A gauge's pressure tube moves its tip by about 2 mm, and this piece passes the pull on to a lever. It turns on two pins whose centres are 35.5 mm apart. Each pin has a 2.05 mm shoulder, 0.76 mm long, under a 3.2 mm head.

Tubes and levers vary, so the calibrator must be able to make the piece up to 0.6 mm longer or 0.4 mm shorter, by hand, with the movement assembled; the new length must hold for years. In use the pull is only 0.06 N. In overload the lever meets a stop, and the pull may reach 5 N, after which the length must be unchanged. Lost motion shows on the pointer. 40,000 a year, two per gauge.

A threaded adjuster would cost two more pieces for one setting. This link is a single strip with a bow, which the calibrator flattens or deepens. The bow is 3.5 mm deep and holds 8 x 3.5² / (3 x 35.5) = 0.92 mm of extra length, so the 0.6 mm asked for is reached before it is straight.

It is blanked from 0.46 mm C260 brass, 1.2 mm wide. At 5 N the bow sees 5 x 3.5 = 17.5 N mm, about 160 MPa in bending, which half-hard sheet bears without setting.

The eyes are punched to 2.1 mm in the same die. In sheet this thin a hole keeps within about 0.02 mm of its punch, and its sheared land is smooth enough for 0.05 mm of play on the pins, so reaming 80,000 eyes a year would gain nothing. They are 3.8 mm across, which leaves 0.85 mm of metal round the hole. The thickness leaves 0.3 mm under the pin's head, so the link never binds.

The model, in CadQuery:

```python
"""Link. Its bow is bent more or less to set where the lever lifts off its stop at zero."""

import math

import cadquery as cq

LINK_L, LINK_W, LINK_T, LINK_BOW, LINK_EYE_R, LINK_HOLE = 35.5, 1.2, 0.46, 3.5, 1.9, 2.1

BOW_R = (LINK_L**2 / 4 + LINK_BOW**2) / (2 * LINK_BOW)


def corner(radius):
    """Where a side of the bow, an arc of this radius, meets the left eye."""
    inset = math.acos((BOW_R**2 + radius**2 - LINK_EYE_R**2) / (2 * BOW_R * radius))
    angle = math.asin(LINK_L / 2 / BOW_R) - inset
    return LINK_L / 2 - radius * math.sin(angle), BOW_R - LINK_BOW - radius * math.cos(angle)


ends = [(0, 0), (LINK_L, 0)]
low_x, low_y = corner(BOW_R + LINK_W / 2)
high_x, high_y = corner(BOW_R - LINK_W / 2)

link = (
    cq.Workplane("XY")
    .moveTo(low_x, low_y)
    .threePointArc((LINK_L / 2, -LINK_BOW - LINK_W / 2), (LINK_L - low_x, low_y))
    .threePointArc((LINK_L + LINK_EYE_R, 0), (LINK_L - high_x, high_y))
    .threePointArc((LINK_L / 2, -LINK_BOW + LINK_W / 2), (high_x, high_y))
    .threePointArc((-LINK_EYE_R, 0), (low_x, low_y))
    .close()
    .extrude(LINK_T)
    # The corners of the outline, which a die wants rounded.
    .edges("|Z")
    .fillet(1)
    .pushPoints(ends)
    .circle(LINK_HOLE / 2)
    .cutThruAll()
)

result = link
```
